The replaceable tip of a dial indicator holds a hard ball against the work. Design the piece between ball and spindle.

- Spindle: 4.79 mm in diameter, end face 4.39 mm across inside a 0.2 mm chamfer, tapped M2.5 x 0.45, 6 mm deep.
- Ball: tungsten carbide, 2.5 mm. Its lowest point is 7.2 mm below the spindle's face.
- The tip must seat square on that face, as its length enters the reading.
- At full lift the stem's mouth is 2.1 mm above the spindle's face; nothing may reach it.
- Axial push up to 100 N. Changed with fingers, though some users take pliers, up to about 0.5 N m.
- Handled daily, with oil and coolant about.
- 200,000 a year, plus spares.

Pliers set the material. The weakest section is the 1.9 mm neck between shoulder and thread, and 0.5 N m gives 16 × 500 / (π × 1.9³) = 371 MPa of shear there. So it is turned from hardened and tempered 42CrMo4 bar, then nickel plated against handling. The neck is needed: it lets the thread run out, so the 5 mm shoulder seats flat on the spindle.

The shank is 5 mm long, 1 mm short of the tapped depth. The body is 6.6 mm long and the ball stands out 0.6 mm, which makes the 7.2 mm. The ball's equator lies 0.65 mm inside the nose, so the 2.48 mm seat grips it at full diameter, and the drill's cone carries the push.

A diamond knurl, 0.2 mm deep, serves the fingers. Below it the nose tapers to 3.6 mm.

CAD program (build123d, mm):

```python
"""Contact point."""

from math import cos, radians, tan
from build123d import *

PRESS = 0.02
TIP = 65.2
SPINDLE_FOOT = -58
POINT_THREAD = 2.5
POINT_SHANK = 5
POINT_D, POINT_KNURL, POINT_L, POINT_NOSE_D, BALL_D = 5, 3.8, 6.6, 3.6, 2.5
KNURL_STARTS, KNURL_LEAD, KNURL_DEPTH = 16, 16, 0.2
RELIEF_D, RELIEF_L = 1.9, 1.2


def slope(length, angle):
    return length * tan(radians(angle))


def turned(outline):
    """A body of revolution about z, from its half section as (radius, z)."""
    with BuildPart() as body:
        with BuildSketch(Plane.XZ):
            Polygon(*outline, align=None)
        revolve(axis=Axis.Z)
    return body.part


def stepped(start, steps, tip=0.1):
    """The half section of a shaft from z = start: each step is (diameter, z of its end). Both ends are chamfered."""
    side, z = [], start
    for d, end in steps:
        side += [(d / 2, z), (d / 2, end)]
        z = end
    first, last = side[0][0], side[-1][0]
    return [(0, start), (first - tip, start), (first, start + tip), *side[1:-1], (last, z - tip), (last - tip, z), (0, z)]


def drilled(d, depth):
    """A blind hole from z = 0 upward, with the drill's point."""
    return turned([(0, 0), (d / 2, 0), (d / 2, depth), (0, depth + slope(d / 2, 31))])


POINT = [(0, -POINT_L), (POINT_NOSE_D / 2, -POINT_L), *stepped(-POINT_KNURL, [(POINT_D, 0), (RELIEF_D, RELIEF_L), (POINT_THREAD, POINT_SHANK)], 0.3)[2:]]
BALL_Z = -TIP - SPINDLE_FOOT + BALL_D / 2
BALL_SEAT_D = BALL_D - PRESS
BALL_SEAT = POINT_L + BALL_Z + BALL_D / 2 / cos(radians(31)) - slope(BALL_SEAT_D / 2, 31)


def knurl_groove(lefthand):
    r, foot, high = POINT_D / 2 - KNURL_DEPTH, -POINT_L, 2 * KNURL_DEPTH
    with BuildPart() as groove:
        with BuildLine():
            Helix(KNURL_LEAD, POINT_L + 1, r, (0, 0, foot), lefthand=lefthand)
        with BuildSketch(Plane.XZ):
            Polygon((r, foot), (r + high, foot - high), (r + high, foot + high), align=None)
        sweep(is_frenet=True)
    return groove.part


# From hardened and tempered bar: its neck bears 0.5 N m
with BuildPart() as point:
    add(turned(POINT))
    for lefthand in (False, True):
        with PolarLocations(0, KNURL_STARTS):
            add(knurl_groove(lefthand), mode=Mode.SUBTRACT)
    with Locations((0, 0, -POINT_L)):
        add(drilled(BALL_SEAT_D, BALL_SEAT), mode=Mode.SUBTRACT)

result = point.part
```
